Design the lamination for the stator of a six-pole servo motor running at 6000 rpm. The stack is 80.5 mm long; at 5,000 motors a year that is over a million sheets.

All sizes are from the shaft axis. The rotor is 34 mm across its taped magnets and 34.4 mm at its end plates, and wants a 0.5 mm gap over the tape. Outside, the stack is shrunk into an aluminium seat of 62 0/−0.02 mm, heated to 180 °C; it must be at least 0.06 mm tight when cold.

There are nine coils, one to a tooth, each of 54 turns of 0.5 mm wire over its enamel. Each slot also takes a 0.5 mm liner. The winding needle enters from the bore and needs 1.5 mm of free way past the liner. Each tooth carries up to 0.79 mWb. A fixture must be able to hold the sheets in line while they are bonded.

Six poles at 6000 rpm make 300 Hz, so I take thin sheet: M270-35A, 0.35 mm, 230 to the stack. At over a million a year a progressive die is the obvious tool, and strip with bonding varnish saves rivets and welds.

The bore is 35 mm. The rim is 62.1 +0.046/−0.038 mm, which keeps the shrink fit at 0.062 mm or more.

Iron and copper compete for the space between. Teeth 6.5 mm wide carry 0.79 mWb at about 1.5 T. The yoke is thinnest behind the middle of a slot, 3.4 mm. Neighbouring teeth are a third of a period apart, so it takes up to 1/√3 of a tooth's flux, 0.46 mWb, at about 1.7 T. That is past the knee of the steel's curve, but the yoke is above 1.5 T for less than 3 mm of its length behind each slot, which costs the magnets very little. The slot mouth is 2.2 mm, enough for the needle between the liner's lips, and the tips beside it spread the flux over the gap.

Three round notches, 1 mm deep, index the sheets. They lie behind teeth, where 4 mm of yoke remain, so they don't throttle the flux.

The model, in CadQuery:

```python
"""Stator sheet."""

import math
import cadquery as cq

BORE = 62
SLOTS = 9
STATOR_SHEET_T = 0.35
STATOR_D, STATOR_BORE = BORE + 0.1, 35  # shrink fit
TOOTH_W, SLOT_IN, SLOT_OUT, SLOT_MOUTH, SLOT_R = 6.5, 19, 26, 2.2, 0.5
INDEX_D = 2  # notches by which the stacking fixture holds the sheets
TOP_TOOTH, HALF_SLOT = 90, 180 / SLOTS


def tan(angle):
    return math.tan(math.radians(angle))


def turned(x, y, angle):
    """The point x, y swung about the origin."""
    c, s = math.cos(math.radians(angle)), math.sin(math.radians(angle))
    return x * c - y * s, x * s + y * c


def slot_wall():
    """Corners of a slot about +x, from under one tooth's tip to under the next one's."""
    side = [turned(SLOT_IN, -TOOTH_W / 2, HALF_SLOT), turned(SLOT_OUT, -TOOTH_W / 2, HALF_SLOT)]
    return [*side, (SLOT_OUT / math.cos(math.radians(HALF_SLOT)), 0), *[(x, -y) for x, y in reversed(side)]]


def slot_corners():
    """The whole slot, with its mouth running out into the bore."""
    half, start = SLOT_MOUTH / 2, STATOR_BORE / 2 - 1
    neck = SLOT_IN / math.cos(math.radians(HALF_SLOT)) - half * tan(HALF_SLOT)
    return [(start, half), (neck, half), *slot_wall(), (neck, -half), (start, -half)]


def at_mouth(edge):
    """Whether an upright edge lies on a side of the slot's mouth."""
    return abs(abs(edge.Center().y) - SLOT_MOUTH / 2) < 0.01


slot = (
    cq.Workplane("XY")
    .polyline(slot_corners())
    .close()
    .extrude(STATOR_SHEET_T)
    .edges("|Z")
    .filter(lambda e: not at_mouth(e))
    .fillet(SLOT_R)
    .edges("|Z")
    .filter(at_mouth)
    .fillet(0.3)
)

sheet = (
    cq.Workplane("XY")
    .circle(STATOR_D / 2)
    .circle(STATOR_BORE / 2)
    .extrude(STATOR_SHEET_T)
)
for i in range(SLOTS):
    angle = TOP_TOOTH + HALF_SLOT + i * 360 / SLOTS
    sheet = sheet.cut(slot.rotate((0, 0, 0), (0, 0, 1), angle))

notches = (
    cq.Workplane("XY")
    .polarArray(STATOR_D / 2, TOP_TOOTH, 360, 3)
    .circle(INDEX_D / 2)
    .extrude(STATOR_SHEET_T)
)

result = sheet.cut(notches)
```
